Three of these per chuck, 3,600 a year, carry the top jaws and slide 2.5 mm inward under a wedge, with 16 kN of grip acting 50.5 mm above the sole, in coolant, greased by an M6 nipple at the rim. From the chuck's axis and the guide's floor, jaws open: the guide has a 35 mm neck over a 58 x 14 mm undercut and runs from a 40 mm radius bore to the 107.5 mm rim, under a cover at 26 mm height that reaches out to 37.5 mm. The wedge's T-groove is 30 x 8.5 mm with a 14 mm opening, 3 mm roots and 10 mm lips; its floor is 17.5 mm out at floor level and leans 13° inward as it rises; it pulls 19.2 kN a million times, over the lowest 14 mm when shut. Top jaws seat at 32 mm with 1.5 mm x 60° serration and a T-nut with a 13.95 mm neck and a 20.5 x 8.5 mm foot.

The T-head sees 19.2 kN from zero every time, so its roots decide the design. The head is 25 mm wide on a 9 mm neck with 3 mm radii. With the jaw shut, 14 mm of its height is engaged, and the ears bear at about 150 MPa. 16MnCr5 is milled from flat bar, broached, case-hardened, then ground on all that slides.

Shoulders 57 mm wide and 13.95 mm high leave 0.05 mm of play under the guide's roof. A relief beside the neck lets the wheel run out. The front is 25.7 mm high and passes 0.3 mm under the cover to keep chips out. For the same reason the T-nut slot is shut toward the wedge.

Serration flanks are ground hard, so their roots are round run-outs of 0.35 mm radius.

From the nipple, drillings feed the sole, shoulders, neck and both sides of the T-head. The tail is 110 mm out, so it lies flush with the rim when shut.

CAD program (FreeCAD, mm):

```python
"""Master jaw."""

from math import cos, radians, sin, sqrt, tan

import FreeCAD as App
import Part
from FreeCAD import Vector

PLAY = 0.05                  # close slides and pilots; it comes off the inner piece
LEAD = 0.5                   # lead-in and edge chamfers
DRILL_POINT = 140
M6 = (6, 1, 5)
WEDGE_ANGLE = 13
STROKE = 11                  # of the piston
JAW_STROKE = STROKE * tan(radians(WEDGE_ANGLE))
BODY_D = 215
BODY_H = 90
SLOT_W = 35
WAY_H = 14
WAY_Z = 59
COVER_T = 5
GROOVE_X = 17.5                              # the floor of a T-groove, level with the soles
GROOVE_T = 8.5
GROOVE_NECK = 14
LIP_T = 10
ROOT_R = 3                                   # all roots of the T-grooves and T-heads: under 600 MPa at full pull
TOOTH_PITCH, TOOTH_ANGLE, TOOTH_CROP = 1.5, 60, 0.25
TOOTH_ROOT_R, TOOTH_ROOT_DOWN = 0.35, 0.6    # the master jaw's flanks are ground hard, and the wheel runs out in round roots
TOOTH_FULL = TOOTH_PITCH / 2 / tan(radians(TOOTH_ANGLE / 2))
TOOTH_H = TOOTH_FULL - TOOTH_CROP
JAW_L = 95
JAW_NOSE_X, JAW_LIFT = 13, 1                 # the top jaw's place: its nose from the axis, and its tooth tips over the chuck's face
KEY_W = 14
SHOULDER_W, SHOULDER_EDGE = 57, 1
MASTER_FRONT_X = 43                          # the serrated rails begin here
UNDER_COVER, STEP_R = 0.3, 2                 # the jaw's front runs this close under the cover, and keeps the chips out
HOOK_W, HOOK_NECK, HOOK_LEAD, LIP_GAP = 25, 9, 0.8, 0.5
LEAD_SHORT = 2.5                             # the shoulders' lead-in stops this far from the neck
NECK_RELIEF_H, NECK_RELIEF_DEPTH = 3, 0.5
TEE_W, TEE_H, TEE_Z = 21.5, 9.5, 14.5        # for the standard 8-inch T-nut; the T-slot cutter leaves square corners
TEE_END_X, TEE_END_R, KEY_END_X = 40, 8, 41.5             # the T-slot is shut toward the wedge
NIPPLE_Z = TEE_Z / 2
NIPPLE_SINK_D, NIPPLE_SINK_H, NIPPLE_THREAD = 11.5, 4, 8.5 # room for a 7 mm nut driver
GREASE_X, GREASE_WAY_D = 62, 3               # down to the sole, across it, and up through the shoulders
GREASE_GROOVE_R, GREASE_GROOVE_H, GREASE_FROM_X, GREASE_TO_X = 2, 0.8, 48, 94
GREASE_SHOULDER_Y = 23
GREASE_FLANK_D, GREASE_FLANK_Y, GREASE_FLANK_Z = 2.5, 14, 21
GREASE_HOOK_D, GREASE_HOOK_Z, GREASE_MEET_X = 4, 9.5, 56  # on through the T-head to its pushing face
GREASE_SLOT_W, GREASE_SLOT_H, GREASE_SLOT_R = 2.5, 1, 5   # across that face
GREASE_EAR_D, GREASE_EAR_Y = 2, 9.5          # and back through both ears to the pulling faces
NUT_CORNER = 5
MASTER_H = BODY_H - WAY_Z + JAW_LIFT + TOOTH_H - TOOTH_CROP
SHOULDER_H = WAY_H - PLAY
HOOK_H = BODY_H - COVER_T - UNDER_COVER - WAY_Z
HOOK_FRONT, HOOK_BACK, HOOK_L = PLAY / 2, GROOVE_T - PLAY / 2, GROOVE_T + LIP_T + LIP_GAP      # pushing face, pulling faces and the jaw's front, from the groove's floor
GREASE_SLOT_Y = GREASE_EAR_Y + GREASE_EAR_D / 2 - sqrt(GREASE_SLOT_R**2 - (GREASE_SLOT_R - GREASE_SLOT_H)**2)
TAIL_R = BODY_D / 2                          # the tail lies flush with the rim when the jaw is shut
TAIL_X = TAIL_R + round(JAW_STROKE, 1)
MASTER_GAP_X = JAW_NOSE_X + JAW_L + 1.5 * TOOTH_PITCH      # the outermost tooth gap
MASTER_TEETH = round((MASTER_GAP_X - MASTER_FRONT_X) / TOOTH_PITCH) + 1
X, Y, Z = Vector(1, 0, 0), Vector(0, 1, 0), Vector(0, 0, 1)


def polygon(points):
    """A flat face from its corners."""
    return Part.Face(Part.makePolygon([*points, points[0]]))


def placed(shape, position, axis=Z, angle=0):
    """A copy of the shape, turned about an axis through the origin and then moved."""
    return shape.transformed(App.Placement(Vector(*position), App.Rotation(axis, angle)).toMatrix())


def rounded_box(length, width, height, corner, radius, axis):
    """A box whose four edges along the axis are rounded."""
    box = Part.makeBox(length, width, height, Vector(*corner))
    return box.makeFillet(radius, [e for e in box.Edges if abs(e.tangentAt(e.FirstParameter).dot(axis)) > 0.9])


def mirrored(half):
    """A closed outline from its right half."""
    return [*half, *[(-u, v) for u, v in reversed(half)]]


def incline(n, z):
    """x at height z over the soles of the wedge face that lies n outside the groove's floor."""
    return GROOVE_X + n / cos(radians(WEDGE_ANGLE)) - z * tan(radians(WEDGE_ANGLE))


def across_groove(z):
    """The place on a groove's floor at height z over the soles: its x is square to the floor, and its z runs up the groove."""
    return App.Placement(Vector(incline(0, z), 0, z), App.Rotation(Y, -WEDGE_ANGLE))


def tail(y):
    """x of the master jaw's round tail."""
    return TAIL_X - TAIL_R + sqrt(TAIL_R**2 - y**2)


def lead_ins():
    """On the T-head's three faces and the shoulders: x of the vee, the top that it is cut in, its depth, and the y where it begins."""
    return [(incline(n, top - size) - way * size, top, 2 * size, y) for n, top, way, size, y in (
        (HOOK_FRONT, HOOK_H, 1, HOOK_LEAD, 0), (HOOK_BACK, HOOK_H, -1, HOOK_LEAD, HOOK_NECK / 2 + ROOT_R), (HOOK_L, SHOULDER_H, 1, LEAD, SLOT_W / 2 + LEAD_SHORT))]


def turned(profile):
    """A solid of revolution about z from (radius, z) corners."""
    return polygon([Vector(r, 0, z) for r, z in profile]).revolve(Vector(0, 0, 0), Z, 360)


def drilled(d, depth, lead=0, wide_d=None, wide_depth=0):
    """A hole from z = 0 down, with its lead-in, its tapped or reamed length and the drill's point."""
    mouth = (wide_d or d) / 2
    wall = [(mouth + lead, 0), (mouth, -lead)] if lead else [(mouth, 0)]
    if wide_d:
        wall += [(mouth, -wide_depth), (d / 2, -wide_depth)]
    return turned([(0, 0), *wall, (d / 2, -depth), (0, -depth - d / 2 / tan(radians(DRILL_POINT / 2)))])


def tapped(size, thread_depth, drill_depth, lead=LEAD):
    return drilled(size[2], drill_depth, lead, size[0], thread_depth)


def vee(depth, length, pointed=True):
    """What a pointed 90 degree cutter cuts from the origin along y, in a face at z = 0 that looks up."""
    cut = polygon([Vector(-depth, 0, 0), Vector(0, 0, -depth), Vector(depth, 0, 0)]).extrude(Vector(0, length, 0))
    if pointed:
        half_cone = polygon([Vector(0, 0, 0), Vector(depth, 0, 0), Vector(0, 0, -depth)]).revolve(Vector(0, 0, 0), Vector(0, 0, -1), 180)
        cut = cut.fuse(half_cone).removeSplitter()
    return cut


def grease_groove(length):
    """What a ball mill cuts along x, in a face at z = 0 that looks up."""
    r, end, z = GREASE_GROOVE_R, length / 2, GREASE_GROOVE_R - GREASE_GROOVE_H
    c = r * sqrt(0.5)
    profile = Part.Wire([
        Part.Arc(Vector(-end - r, 0, z), Vector(-end - c, c, z), Vector(-end, r, z)).toShape(),
        Part.LineSegment(Vector(-end, r, z), Vector(end, r, z)).toShape(),
        Part.Arc(Vector(end, r, z), Vector(end + c, c, z), Vector(end + r, 0, z)).toShape(),
        Part.LineSegment(Vector(end + r, 0, z), Vector(-end - r, 0, z)).toShape()])
    return Part.Face(profile).revolve(Vector(0, 0, z), X, 360)


def tooth_gaps(last_x, count, tip_z, width):
    """The V-gaps of a serration whose teeth point up, with round roots."""
    slope = radians(TOOTH_ANGLE / 2)
    half, knee = TOOTH_H * tan(slope), (TOOTH_H - TOOTH_ROOT_DOWN) * tan(slope)
    # The round root meets the flank at (u, v)
    near = knee * cos(slope)
    along = sqrt(TOOTH_ROOT_R**2 - near**2)
    u, v = near * cos(slope) + along * sin(slope), -TOOTH_ROOT_DOWN - near * sin(slope) + along * cos(slope)
    y = -width / 2
    flanks = Part.makePolygon([Vector(-u, y, v), Vector(-half, y, 0), Vector(half, y, 0), Vector(u, y, v)])
    root = Part.Arc(Vector(u, y, v), Vector(0, y, -TOOTH_ROOT_DOWN - TOOTH_ROOT_R), Vector(-u, y, v)).toShape()
    gap = Part.Face(Part.Wire([*flanks.Edges, root])).extrude(Vector(0, width, 0))
    return [gap.translated(Vector(last_x - k * TOOTH_PITCH, 0, tip_z)) for k in range(count)]


shoulder, neck, hook, relief_top = SHOULDER_W / 2, (SLOT_W - PLAY) / 2, HOOK_W / 2, SHOULDER_H + NECK_RELIEF_H
corner = [(tail(shoulder) - SHOULDER_EDGE, shoulder), (tail(shoulder - SHOULDER_EDGE), shoulder - SHOULDER_EDGE)]

# Shoulders and neck, with a grinding relief between them
section = mirrored([(shoulder - SHOULDER_EDGE, 0), (shoulder, SHOULDER_EDGE), (shoulder, SHOULDER_H - SHOULDER_EDGE), (shoulder - SHOULDER_EDGE, SHOULDER_H),
                    (neck - NECK_RELIEF_DEPTH, SHOULDER_H), (neck - NECK_RELIEF_DEPTH, relief_top), (neck, relief_top), (neck, MASTER_H)])
jaw = polygon([Vector(0, y, z) for y, z in section]).extrude(Vector(TAIL_X, 0, 0))

# Round tail with broken corners, and the step that runs under the cover
sides = [Vector(x, y, 0) for x, y in [*[(x, -y) for x, y in reversed(corner)], (0, -shoulder), (0, shoulder), *corner]]
rim = Part.Arc(sides[-1], Vector(TAIL_X, 0, 0), sides[0]).toShape()
plan = Part.Face(Part.Wire([*Part.makePolygon(sides).Edges, rim]))
jaw = jaw.common(plan.extrude(Vector(0, 0, MASTER_H)))
jaw = jaw.cut(rounded_box(TAIL_X, 2 * shoulder, MASTER_H, (MASTER_FRONT_X - TAIL_X, -shoulder, HOOK_H), STEP_R, Y))

# Inclined T-head for the wedge, with round roots at both ends of its neck
side = [(HOOK_FRONT, hook - LEAD), (HOOK_FRONT + LEAD, hook), (HOOK_BACK - LEAD, hook), (HOOK_BACK, hook - LEAD), (HOOK_BACK, HOOK_NECK / 2), (HOOK_L, HOOK_NECK / 2),
        (HOOK_L, shoulder - SHOULDER_EDGE), (HOOK_L + SHOULDER_EDGE, shoulder), (2 * TAIL_X, shoulder)]
outline = polygon([Vector(n, y, -TAIL_X) for n, y in [*[(n, -y) for n, y in side], *reversed(side)]])
head = outline.extrude(Vector(0, 0, 2 * TAIL_X))
head = head.makeFillet(ROOT_R, [e for e in head.Edges if e.BoundBox.ZLength > TAIL_X and abs(e.CenterOfMass.y) < GROOVE_NECK / 2])
jaw = jaw.common(head.transformed(across_groove(0).toMatrix()))

# Lead-ins on top of the T-head and the shoulders
for x, top, depth, y in lead_ins():
    cutter = vee(depth, shoulder, pointed=y > 0)
    jaw = jaw.cut([placed(cutter, (x, y, top)), placed(cutter, (x, -y, top), Z, 180)])
jaw = jaw.removeSplitter()

# T-slot for the nut, and the serration
for end, width, radius, height in ((TEE_END_X, TEE_W, TEE_END_R, TEE_H), (KEY_END_X, KEY_W, NUT_CORNER, MASTER_H)):
    jaw = jaw.cut(rounded_box(TAIL_X, width, height, (end, -width / 2, TEE_Z), radius, Z))
jaw = jaw.cut(tooth_gaps(MASTER_GAP_X, MASTER_TEETH, MASTER_H, 2 * shoulder))

# Grease: the nipple's gallery, and its way on through the T-head to the pushing face and both pulling faces
sink_x = TAIL_X - NIPPLE_SINK_H
jaw = jaw.cut(Part.makeCylinder(NIPPLE_SINK_D / 2, NIPPLE_SINK_H, Vector(sink_x, 0, NIPPLE_Z), X))
jaw = jaw.cut(placed(tapped(M6, NIPPLE_THREAD, sink_x - GREASE_MEET_X, 0), (sink_x, 0, NIPPLE_Z), Y, 90))
hook_way = placed(drilled(GREASE_HOOK_D, GREASE_MEET_X), (0, 0, 0), Z, 180)      # its seam runs out in the gallery
jaw = jaw.cut(placed(hook_way, (0, 0, GREASE_HOOK_Z), Y, -90))
slot_x, r, z = GREASE_SLOT_H - GREASE_SLOT_R, GREASE_SLOT_R, -GREASE_SLOT_W / 2
a, b = Vector(slot_x + r, -GREASE_SLOT_Y, z), Vector(slot_x + r, GREASE_SLOT_Y, z)
c, d = Vector(slot_x - r, GREASE_SLOT_Y, z), Vector(slot_x - r, -GREASE_SLOT_Y, z)
slot = Part.Face(Part.Wire([
    Part.LineSegment(a, b).toShape(),
    Part.Arc(b, Vector(slot_x, GREASE_SLOT_Y + r, z), c).toShape(),
    Part.LineSegment(c, d).toShape(),
    Part.Arc(d, Vector(slot_x, -GREASE_SLOT_Y - r, z), a).toShape()])).extrude(Vector(0, 0, GREASE_SLOT_W))
on_face = across_groove(GREASE_HOOK_Z).toMatrix()
jaw = jaw.cut(slot.transformed(on_face))
jaw = jaw.cut([Part.makeCylinder(GREASE_EAR_D / 2, GROOVE_T, Vector(0, way * GREASE_EAR_Y, 0), X).transformed(on_face) for way in (1, -1)])

# Its branch to the sole, the tops of the shoulders and the flanks of the neck
middle, length = (GREASE_FROM_X + GREASE_TO_X) / 2, GREASE_TO_X - GREASE_FROM_X
jaw = jaw.cut(placed(drilled(GREASE_WAY_D, NIPPLE_Z), (GREASE_X, 0, 0), X, 180))
# One side's groove begins within the middle hole; the other side is the same, half a turn on
reach, room = 2 * GREASE_SHOULDER_Y, 4 * GREASE_GROOVE_R
one_side = Part.makeBox(reach, room, room, Vector(-reach - GREASE_WAY_D / 4, -room / 2, -room / 2))
cross_groove = placed(grease_groove(2 * GREASE_SHOULDER_Y).common(one_side), (0, 0, 0), Z, 90)
for cutter in (placed(cross_groove, (GREASE_X, 0, 0), X, 180),
               placed(drilled(GREASE_WAY_D, SHOULDER_H), (GREASE_X, GREASE_SHOULDER_Y, 0), X, 180),
               placed(drilled(GREASE_FLANK_D, GREASE_FLANK_Z + GREASE_FLANK_D / 2), (GREASE_X, GREASE_FLANK_Y, 0), X, 180)):
    jaw = jaw.cut([cutter, cutter.rotated(Vector(GREASE_X, 0, 0), Z, 180)])
jaw = jaw.cut(placed(grease_groove(length), (middle, 0, 0), X, 180))
jaw = jaw.cut([placed(grease_groove(length), (middle, way * GREASE_SHOULDER_Y, SHOULDER_H)) for way in (1, -1)])
jaw = jaw.cut([placed(drilled(GREASE_EAR_D, neck - GREASE_FLANK_Y), (GREASE_X, way * neck, GREASE_FLANK_Z), X, -way * 90) for way in (1, -1)])

result = jaw.removeSplitter()
Part.show(result)
```
